- Closes the back of a harvester head's waist. Datum: x from the middle, right positive; z up from the head's sole.
- Stands on a deck at z 215. Two 12 mm side plates, outer faces at x ±105, meet its front; above z 545 their ears must pass to the rear.
- Rear: tilt cylinder lugs at x -116 to -131 and -179 to -194, z 495 to 655, loaded with 141 kN together. Two rubber stops, each on two M8 bolts at x ±41, at z 512 and 594.
- Front: knife cylinder lugs, feet at x 75 to 201, z 253 to 307, 49 kN, and a 12 mm rib at x 201 to 213 that ties them to the deck. Two 12 mm gussets, undersides at z 490 and 572, reach out to x -210 and lead the tilt lugs' push into the left side plate; a 12 mm rib at z 572 takes it on across the waist.
- An oil tank joins the rear at z 393; its side plate, x 119 to 134, reaches z 402. Hoses must be reachable above it, under a hatch that ends at z 490 and has M10 bolts at x -115 and 85, z 472.
- Shield the knife at x -250, z 242 to 342, from brush above it, out to x -320 or beyond.
- Mud and blows. 150 a year.

One plate has to close the waist, carry lugs and stops, and shield a knife. I cut it from 10 mm wear plate, which bears the blows, and bend it once.

The ears set the upper edge. The left one passes through a 12.8 mm slot, open at the top, and the right one runs past a stepped edge. Each side plate thus stays whole up to its ear, and the ear's load needn't cross this plate.

On the right the plate runs to x 223, 22 mm past the knife lugs' feet. It steps up to z 402 in front of the tank's side.

The hose opening is 130 x 57 mm with 15 mm corners. Its lower edge lies 28 mm above the tank's seam, and the hatch covers it.

On the left a wing runs out to x -345, bent 14.5° forward over the knife. The inside radius is 40 mm, four times the thickness, so the outer skin stretches 10 / 90 = 11%.

The part in build123d (millimetres):

```python
"""Back plate. Closes the waist below the tilt pin; its wing shields the lower knife."""

import math
from build123d import *

MEDIUM = 8
PLATE = 10
HEAVY = 12
WEAR_BEND_R = {t: 4 * t for t in (MEDIUM, PLATE)}  # 450 HB plate bears this along its rolling direction too
WELD_GAP = 0.4
WAIST = 105
BACK_Y = -140
BACK_TOP = 655
SAW_DECK_Z = 215
BACK_FACE = BACK_Y - PLATE
WING_ROOT, WING_TIP, WING_Z = -229, (-345, -120), (385, 552)
PAD_Z = (594, 512)
PAD_BOLTS = 82
HATCH_TOP = 490
HATCH_BOLTS = (-115, 85)
EAR_HEEL_Z = 545
BOX_TOP = 372
BOX_CORNER = (134, -265)
TANK_TOP = 402
TANK_LEFT = -215
TANK_SHAPE = [(-247, SAW_DECK_Z), (-234, 332), (BACK_FACE, 393)]
LOW_ANCHOR_X = 143
CUT = Mode.SUBTRACT
X, Y, Z = Vector(1, 0, 0), Vector(0, 1, 0), Vector(0, 0, 1)


def both_sides(*half):
    return [*half, *[(-c[0], *c[1:]) for c in reversed(half)]]


def outline(*corners):
    """A face through corners: (u, v) is sharp, (u, v, r) is rounded, with any fourth value the edge runs round that point at radius r."""
    points = [Vector(c[0], c[1]) for c in corners]
    sense = math.copysign(1, sum(a.cross(b).Z for a, b in zip(points, points[1:] + points[:1])))
    eyes = [sense * c[2] if len(c) > 3 else 0 for c in corners]
    sides = []
    for a, b, ra, rb in zip(points, points[1:] + points[:1], eyes, eyes[1:] + eyes[:1]):
        way = (b - a).normalized().rotate(Axis.Z, math.degrees(math.asin((ra - rb) / (b - a).length)))
        sides.append([a + way.cross(Z) * ra, b + way.cross(Z) * rb, way])
    for k, c in enumerate(corners):
        if len(c) == 3:
            back = c[2] * math.tan(math.radians(sides[k - 1][2].get_angle(sides[k][2])) / 2)
            sides[k - 1][1] -= sides[k - 1][2] * back
            sides[k][0] += sides[k][2] * back
    edges = []
    for (start, end, way), following in zip(sides, sides[1:] + sides[:1]):
        edges.append(Edge.make_line(start, end))
        if (following[0] - end).length > 1e-6:
            edges.append(Edge.make_tangent_arc(end, way, following[0]))
    face = Face(Wire(edges))
    return face if face.normal_at().Z > 0 else -face


def window(u0, u1, v0, v1, radius):
    return outline((u0, v0, radius), (u1, v0, radius), (u1, v1, radius), (u0, v1, radius))


def folded(t, radius, facets, neighbour=(), relief=0):
    """Plate of thickness t, bent to facets that give its outer face; the first runs anticlockwise, seen from outside.

    A facet is bent from the first earlier one that shares an edge with it. Other shared edges, also those
    with the facets of a neighbour, are weld seams. A fourth number rounds a free corner.
    """
    rings, normals, trims, bends = [list(f) for f in (*facets, *neighbour)], [], [[] for _ in (*facets, *neighbour)], []
    sides = lambda ring: [(p[:3], q[:3]) for p, q in zip(ring, ring[1:] + ring[:1])]
    for k, ring in enumerate(rings):
        shared = [(i, p, q) for i in range(min(k, len(facets))) for p, q in sides(rings[i]) if {(p, q), (q, p)} & set(sides(ring))]
        if shared and shared[0][1:] in sides(ring):
            ring.reverse()
        normals.append(sum((Vector(p).cross(Vector(q)) for p, q in sides(ring)), Vector()).normalized())
        for n, (i, p, q) in enumerate(shared):
            p, q, angle = Vector(p), Vector(q), normals[i].get_angle(normals[k])
            convex, bent = normals[k].dot((q - p).cross(normals[i])) > 0, n == 0 and k < len(facets)
            back = (radius * bent + t * convex) * math.tan(math.radians(angle) / 2) + (0 if bent or k >= len(facets) else WELD_GAP / 2)
            trims[i].append((p, q, back))
            trims[k].append((q, p, back))
            if bent:
                bends.append((i, k, p, q, back, angle, convex))
    faces = []
    for ring, normal, cuts in zip(rings[: len(facets)], normals, trims):
        plane = Plane(ring[0][:3], x_dir=Vector(ring[1][:3]) - Vector(ring[0][:3]), z_dir=normal)
        face = plane * outline(*[(*tuple(plane.to_local_coords(Vector(p[:3])))[:2], *p[3:]) for p in ring])
        for p, q, back in cuts:
            strip = Plane((p + q) / 2, x_dir=q - p, z_dir=normal) * Face.make_rect((q - p).length + 4 * back + t, 2 * back)
            face = max(face.cut(strip).faces(), key=lambda f: f.area)
        faces.append(face)
    solids = [Solid.extrude(face, -normal * t) for face, normal in zip(faces, normals)]
    for i, k, p, q, back, angle, convex in bends:
        way = (q - p).normalized()
        spans = [[(v.center() - p).dot(way) for v in faces[j].vertices() if abs((v.center() - p).cross(way).length - back) < 1e-4] for j in (i, k)]
        root = p - way.cross(normals[i]) * back
        a, b = root + way * (max(map(min, spans)) + relief), root + way * (min(map(max, spans)) - relief)
        cut = Face(Wire.make_polygon([a, b, b - normals[i] * t, a - normals[i] * t]))
        solids.append(Solid.revolve(cut, angle, Axis(a - normals[i] * (radius + t), way) if convex else Axis(a + normals[i] * radius, -way)))
    return solids[0].fuse(*solids[1:])


def facing(point, way, toward=None):
    """A place whose z points this way."""
    return Location(Plane(Vector(point), x_dir=toward, z_dir=way))


def across(y, side=1, t=0):
    """For a plate sketched in x and z, with its front at y; side -1 turns it over for the left."""
    return facing((0, y - t * (side < 0), 0), -Y * side, X * side)


root = [(WING_ROOT, BACK_FACE, z) for z in WING_Z]
inner, outer = WAIST - HEAVY - WELD_GAP, -WAIST - WELD_GAP
slots = [(WAIST, EAR_HEEL_Z), *both_sides((inner, EAR_HEEL_Z), (inner, BACK_TOP)), (outer, EAR_HEEL_Z), (outer, BACK_TOP)]
back = [(TANK_LEFT, SAW_DECK_Z), (LOW_ANCHOR_X + 80, SAW_DECK_Z), (LOW_ANCHOR_X + 80, BOX_TOP), (BOX_CORNER[0], BOX_TOP), (BOX_CORNER[0], TANK_TOP), (WAIST, TANK_TOP), *slots, (-205, BACK_TOP), (WING_ROOT + 12, 585)]
rise = (WING_TIP[1] - BACK_FACE) / (WING_TIP[0] - WING_ROOT)
wing = [(x, BACK_FACE + rise * (x - WING_ROOT), z) for x, z in ((WING_TIP[0] + 25, WING_Z[0]), (WING_TIP[0], WING_Z[0] + 30), (WING_TIP[0], WING_Z[1] - 35), (WING_TIP[0] + 35, WING_Z[1]))]
with BuildPart() as plate:
    add(folded(PLATE, WEAR_BEND_R[PLATE], [[*[(x, BACK_FACE, z) for x, z in back], root[1], root[0], (TANK_LEFT, BACK_FACE, WING_Z[0] - 20)], [root[0], *wing, root[1]]]))
    with BuildSketch(across(BACK_Y)):
        add(window(-75, 55, TANK_SHAPE[2][1] + 28, HATCH_TOP - 12, 15))  # to reach the hoses
        with Locations(*[(x * PAD_BOLTS / 2, z) for x in (-1, 1) for z in PAD_Z]):
            Circle(4)
        with Locations(*[(x, HATCH_TOP - 18) for x in HATCH_BOLTS]):
            Circle(5)
    extrude(amount=PLATE, mode=CUT)

result = plate.part
```
